The tail skid keeps the tail rotor off the ground when a pilot lands tail-low. Its main strut alone would swing about its upper end, so it needs a second leg.

Datum is the tail shaft's axis, x forward along the boom, z up. The strut is a 6 mm aluminium rod, held at (44, −48) mm, that runs down and back at 32 degrees from vertical. A 10 mm rubber sleeve covers it from 42 to 122 mm below that point, and from 180 mm on it curves into a hook, whose lowest point lies 116 mm behind the holding point. The second leg hangs from a 12 mm cross post at (−27, −24) mm. The post has a 6 mm cross hole and can be turned to any angle before its screws are tightened.

Allow 70 N upward at the strut's foot, about 2.3 kg of tail at 3 g. Stones, mud and spray. 120 a year.

A triangle stops the strut from swinging, and a bent rod makes its second side. It is 6 mm 6061-T6, which fits the post's hole and welds to the strut's aluminium.

The rod starts 6 mm above the post's centre, so it fills the hole, and drops at 3 degrees from vertical. After 138 mm of straight it bends 29 degrees on a 24 mm radius and ends in 14 mm that lie along the strut, rod against rod. That gives the weld a length to run along instead of a point. The contact begins about 144 mm below the strut's holding point, past the sleeve and short of the hook.

The 70 N act at the hook, 116 mm behind the strut's holding point, and the brace passes that point at 72 mm, so it takes about 112 N in compression. At this length it buckles near 2,000 N. A sideways blow is the weaker case, since it bends both rods and the weld has softened them locally.

CAD program (build123d, mm):

```python
"""Tail brace."""

import math
from build123d import *

Y = Vector(0, 1, 0)
STRUT_POSTS = [(-27, -24), (44, -48)]
STRUT_D = 6
STRUT_RAKE, STRUT_LONG, STRUT_HOOK, BRACE_RAKE = 32, 186, (88, 24, 12), 3  # the hook: angle, radius, end


def sin(a):
    return math.sin(math.radians(a))


def cos(a):
    return math.cos(math.radians(a))


def route(start, heading, normal, moves):
    """The centre line of a piece bent in one plane. A move is a straight's length, or (angle, radius), turning left about normal."""
    p, t, edges = Vector(start), Vector(heading).normalized(), []
    for move in moves:
        if isinstance(move, tuple):
            angle, r = move
            centre = p + normal.cross(t) * math.copysign(r, angle)
            mid, end = (centre + (p - centre).rotate(Axis((0, 0, 0), normal), angle * f) for f in (0.5, 1))
            edges.append(Edge.make_three_point_arc(p, mid, end))
            p, t = end, t.rotate(Axis((0, 0, 0), normal), angle)
        else:
            edges.append(Edge.make_line(p, p + t * move))
            p += t * move
    return Wire(edges)


def setback(angle, r):
    """From a bend's start to the corner of its two straights."""
    return r * math.tan(math.radians(abs(angle)) / 2)


def strut_path():
    (x, z), heading = STRUT_POSTS[1], Vector(-sin(STRUT_RAKE), 0, -cos(STRUT_RAKE))
    angle, r, end = STRUT_HOOK
    return Vector(x, 0, z) - heading * 6, heading, Y, [STRUT_LONG, (angle, r), end]


def brace_path():
    """Its end turns to lie along the strut, just above the hook."""
    (x, z), heading = STRUT_POSTS[0], Vector(-sin(BRACE_RAKE), 0, -cos(BRACE_RAKE))
    start, (foot, along, *_) = Vector(x, 0, z) - heading * 6, strut_path()
    side, between = Y.cross(along), STRUT_RAKE - BRACE_RAKE
    corner, r = ((start - foot).dot(side) - STRUT_D) / sin(between), STRUT_HOOK[1]
    return start, heading, Y, [corner - setback(between, r), (between, r), 14]


path = brace_path()
d = STRUT_D
wall = 0.0
flat = None

start, heading, normal, _ = path
with BuildPart() as piece:
    with BuildSketch(Plane(Vector(start), x_dir=normal.cross(Vector(heading)), z_dir=heading)):
        Rectangle(*flat) if flat else Circle(d / 2)
        if wall:
            Circle(d / 2 - wall, mode=Mode.SUBTRACT)
    sweep(path=route(*path))

result = piece.part
```
